Fill the gap between torso and left arm on a dressed robot, so that nobody looks into it or gets a finger in it, and keep the arm's cover centred on its steel bar.

Datum: the level shoulder axis; distances outward are from the robot's middle. The torso's flank is 144 out at 47 mm above the axis, 147 at 25 above, 150 at 5 below and 154 at 40 below. That is at its widest, 24 mm ahead of the axis; at the axis's own height it is 148.5 out on the axis, 146 out 45 mm ahead of it and 134 out 45 mm behind. The torso is fitted separately and must stay free of your part. The arm's middle plane crosses the axis at 196, leans out 3.5 degrees toward the elbow and toes in 5.5 degrees. Its inner side bulges toward the torso by 40 mm at the axis, 37 at 28 above and 26 at 45 above, and it is 104 mm deep front to back.

The bar, 24 deep and 20 high, runs along the axis. A 3.5 mm cable passes under it, and its plug, 14 x 8, has to go through before the bar does. 150 a year, painted.

The gap lies between two surfaces that curve differently, about 7.5 mm wide at the axis and underneath, and 20 to 40 mm at the rim in front, above and behind. Only a sculpted piece fills that, and at 150 a year I print it in PA12 and paint it.

It is a collar turned about the shoulder axis, slightly waisted: its arc has radius 46.5 at 120 out, 45 at 150 and 48.5 at 186, and the stretch that torso and arm leave of it measures 45 to 47. That keeps it inside the arm's 52 mm half depth. The outer face follows the arm 0.1 mm off, for bonding. The inner face stays 1.5 mm clear of the torso, which can then be fitted on its own.

The bar's slot is 24.4 x 20.4, so the collar sits on the bar with 0.2 mm a side and centres the cover. The plug goes through this slot while it is still empty. A notch 9 mm wide underneath then leaves the cable its own way. Both rims end in a round lip of R0.8, because a feather edge would not print.

CAD program (CadQuery, mm):

```python
"""Left shoulder. The origin is on the floor under the robot's middle: x runs out to its left, y to its back, z up. The shoulder axis lies along x at y = 24, z = 1170."""

import math
import cadquery as cq

FRONT = 1
BACK = -1
TORSO = [(845, 140.8, 105.3, 105.3, 2, 2), (868, 140.8, 105.3, 105.3, 2, 2), (886, 140.8, 105.3, 105.3, 2, 2), (902, 146, 112, 111, 2, 2), (916, 145, 110, 108, 2.1, 2.1),
         (934, 142, 106, 102, 2.2, 2.3), (975, 146, 111, 102, 2.6, 2.7), (1020, 153, 125, 105, 3, 3), (1060, 159, 137, 107, 3.4, 3.2),
         (1095, 159, 137, 108, 3.4, 3.2), (1130, 154, 121, 107, 2.9, 3.2), (1165, 150, 95, 103, 2.2, 3.2), (1195, 147, 78, 93, 2.3, 3),
         (1217, 144, 65, 78, 2.4, 2.8), (1229, 128, 57, 64, 2.4, 2.6), (1233, 95, 53, 56, 2.2, 2.2), (1236, 62, 50, 51, 2, 2), (1243, 48, 47, 47, 2, 2),
         (1254, 47, 47, 47, 2, 2), (1268, 47, 47, 47, 2, 2)]
ARM = [(22, 1223, 26, 1223, 2, 2, 2, 2), (10, 1222, 38, 1222, 13, 12, 2, 2), (-6, 1215, 54, 1215, 28, 26, 2.1, 2.1), (-20, 1198, 68, 1198, 40, 37, 2.2, 2.3),
       (-28, 1170, 76, 1170, 44, 40, 2.3, 2.6), (-26, 1120, 75, 1120, 42, 37, 2.3, 2.5), (-22, 1050, 72, 1050, 39, 34, 2.3, 2.3),
       (-17, 980, 70, 975, 37, 34, 2.3, 2.3), (-15, 942, 70, 905, 39, 35, 2.3, 2.3), (-19, 924, 62, 848, 41, 34, 2.4, 2.4),
       (-29, 915, 25, 821, 40, 33, 2.5, 2.5), (-46, 914, -25, 824, 38, 33, 2.5, 2.5), (-84, 923, -89, 845, 35, 32, 2.3, 2.3),
       (-143, 942, -148, 876, 30, 29, 2.2, 2.2), (-202, 962, -204, 908, 27, 27, 2.3, 2.3), (-235, 971, -235, 924, 26, 26, 2.6, 2.6),
       (-255, 973, -255, 931, 26, 26, 2.7, 2.7), (-272, 973, -272, 935, 26, 26, 2.7, 2.7)]
PAST = 6  # how far a half's surface runs on past its parting
DRAFT = 0.6  # how far a formed half leans in next to its parting
SHOULDER, ARM_LEAN, ARM_TOE = cq.Vector(196, 24, 1170), 3.5, 5.5  # elbows lean out, hands toe in
SHOULDER_GAP = 1.5
SHOULDER_LIP_R = 0.8  # both rims of a shoulder end in a round lip, in place of a feather edge
SHOULDER_BLEND = [(46.5, 120), (45, 150), (48.5, 186)]  # an arc from the torso into the arm's crown: radius, x
SHOULDER_BAR = 20
BAR_NECK = 24
UPRIGHT = cq.Plane.named("XZ")


def rounded(width, height, radius, y, z):
    """A bar along x with rounded corners, for cutting through the shoulder."""
    return cq.Workplane("YZ", origin=(100, y, z)).rect(width, height).extrude(100).edges("|X").fillet(radius)


def running(lengths):
    """The running total of some lengths, from 0."""
    run = [0]
    for length in lengths:
        run.append(run[-1] + length)
    return run


def passed(run, s):
    """How many marks of a running total lie at or before s."""
    return sum(mark <= s for mark in run)


def eased(rows, step, sizes=6):
    """Rows at even steps on smooth curves through the given ones; the first columns are sizes."""
    gaps = [math.dist(a[:sizes], b[:sizes]) / math.sqrt(2) for a, b in zip(rows, rows[1:])]
    rates = [[(v - u) / h for u, v in zip(a, b)] for a, b, h in zip(rows, rows[1:], gaps)]
    slopes = [rates[0], *([2 * p * q / (p + q) if p * q > 0 else 0 for p, q in zip(a, b)] for a, b in zip(rates, rates[1:])), rates[-1]]
    run, out = running(gaps), []
    count = round(run[-1] / step)
    for i in range(count + 1):
        k = min(passed(run, i * run[-1] / count), len(gaps)) - 1
        h, t = gaps[k], (i * run[-1] / count - run[k]) / gaps[k]
        out.append([(1 + 2 * t) * (1 - t) ** 2 * a + t * (1 - t) ** 2 * h * p + t * t * (3 - 2 * t) * b + t * t * (t - 1) * h * q
                    for a, b, p, q in zip(rows[k], rows[k + 1], slopes[k], slopes[k + 1])])
    return [out[0], *([(u + 4 * v + w) / 6 for u, v, w in zip(a, b, c)] for a, b, c in zip(out, out[1:], out[2:])), out[-1]]


def upright(rows, step):
    """Rows of an upright body as chords across its parting, the plane y = 0."""
    return eased([(-a, z, a, z, front, back, m, n) for z, a, front, back, m, n in rows], step)


def spot(row, side, turn, at, lean):
    """The point of a row's half section, turn radians from its crest; lean gives draft next to the parting."""
    u0, v0, u1, v1 = row[:4]
    high, power = row[4 + (side < 0)], row[6 + (side < 0)]
    reach = (abs(math.sin(turn)) ** power + abs(math.cos(turn)) ** power) ** (-1 / power)
    across, up = reach * math.sin(turn), reach * math.cos(turn) * high
    across *= 1 - lean * (1 - math.exp(-up / 15)) / max(math.hypot(u1 - u0, v1 - v0) / 2, 20)
    return at.origin + at.xDir * ((u0 + u1 + across * (u1 - u0)) / 2) + at.yDir * ((v0 + v1 + across * (v1 - v0)) / 2) + at.zDir * (side * up)


def net(rows, side, at, lean, steps):
    """Points on one half of a body, evenly spaced along each row and running on past the parting."""
    out = []
    for row in rows:
        fine = [spot(row, side, math.pi * (k / 96 - 0.5), at, lean) for k in range(97)]
        flare = (fine[-1] - fine[0]).normalized() * (PAST * lean / 15)
        fine = [fine[0] - at.zDir * (side * PAST) - flare, *fine, fine[-1] - at.zDir * (side * PAST) + flare]
        run = running((b - a).Length for a, b in zip(fine, fine[1:]))
        marks = [(min(passed(run, s), len(run) - 1) - 1, s) for s in (run[-1] * k / steps for k in range(steps + 1))]
        out.append([fine[i] + (fine[i + 1] - fine[i]) * ((s - run[i]) / (run[i + 1] - run[i])) for i, s in marks])
    return out


def grown(points, by):
    """A net moved outward along its normals (inward if by is negative); its first and last rows stay flat."""
    last, wide, out = len(points) - 1, len(points[0]) - 1, []
    normal = lambda i, j: (points[i][min(j + 1, wide)] - points[i][max(j - 1, 0)]).cross(points[min(i + 1, last)][j] - points[max(i - 1, 0)][j]).normalized()
    middle = points[last // 2]
    by *= math.copysign(1, normal(last // 2, wide // 2).dot(middle[wide // 2] - (middle[0] + middle[-1]) * 0.5))
    for i, row in enumerate(points):
        moves = [normal(i, j) * by for j in range(wide + 1)]
        if i in (0, last):
            axis = (row[-1] - row[0]).cross(row[wide // 2] - row[0]).normalized()
            moves = [m - axis * (m - moves[wide // 2]).dot(axis) for m in moves]
        out.append([p + m for p, m in zip(row, moves)])
    return out


def lofted(points, by):
    """The solid under a net, grown by so much."""
    return cq.Solid.makeLoft([cq.Wire.assembleEdges([cq.Edge.makeSpline(r, parameters=list(range(len(r)))), cq.Edge.makeLine(r[-1], r[0])])
                              for r in grown(points, by)])


def ringed(rings):
    """The solid through closed rings of points."""
    return cq.Solid.makeLoft([cq.Wire.assembleEdges([cq.Edge.makeSpline(r, periodic=True, parameters=list(range(len(r) + 1)))]) for r in rings])


def around(row, angle, lean):
    """The point of an upright body's row, angle degrees from its front toward +x."""
    angle = (angle + 90) % 360 - 90
    return spot(row, FRONT, math.radians(angle), UPRIGHT, lean) if angle <= 90 else spot(row, BACK, math.radians(180 - angle), UPRIGHT, lean)


TORSO_ROWS = upright(TORSO, 9)
ARM_ROWS = eased(ARM, 9)


def bust(by, low):
    """The torso above a height as one solid, for what is fitted against both halves."""
    return ringed(grown([[around(r, a, DRAFT) for a in range(180, 540, 3)] for r in TORSO_ROWS if r[1] > low], by))


def arm_body(side, by):
    """The left arm's outer (1) or inner (-1) half, in the arm's own frame."""
    return lofted(net(ARM_ROWS, side, cq.Plane.named("YZ"), DRAFT, 16), by)


ARM_PLACE = (cq.Location(SHOULDER)
             * cq.Location(cq.Vector(0, 0, 0), cq.Vector(0, 0, 1), -ARM_TOE)
             * cq.Location(cq.Vector(0, 0, 0), cq.Vector(0, 1, 0), -ARM_LEAN)
             * cq.Location(cq.Vector(0, -SHOULDER.y, -SHOULDER.z)))


def make_left_shoulder():
    """Blends the arm into the torso, and centres the arm's shell on the shoulder bar."""
    start, middle, end = SHOULDER_BLEND
    collar = (
        cq.Workplane(cq.Plane(origin=(0, SHOULDER.y, SHOULDER.z), xDir=(0, 0, -1), normal=(0, -1, 0)))
        .moveTo(*start)
        .threePointArc(middle, end)
        .lineTo(0, end[1])
        .lineTo(0, start[1])
        .close()
        .revolve(360, (0, 0, 0), (0, 1, 0))
        .cut(cq.Workplane(obj=arm_body(-1, 0.1).moved(ARM_PLACE)))
        .cut(cq.Workplane(obj=bust(SHOULDER_GAP, SHOULDER.z - 80)))
    )
    collar = collar.faces("%TORUS").edges("%BSPLINE").fillet(SHOULDER_LIP_R)
    return (
        collar
        .cut(rounded(BAR_NECK + 0.4, SHOULDER_BAR + 0.4, 0.2, SHOULDER.y, SHOULDER.z))
        .cut(rounded(9, 16, 3, SHOULDER.y, SHOULDER.z - 11))  # cable way
    )


result = make_left_shoulder()
```
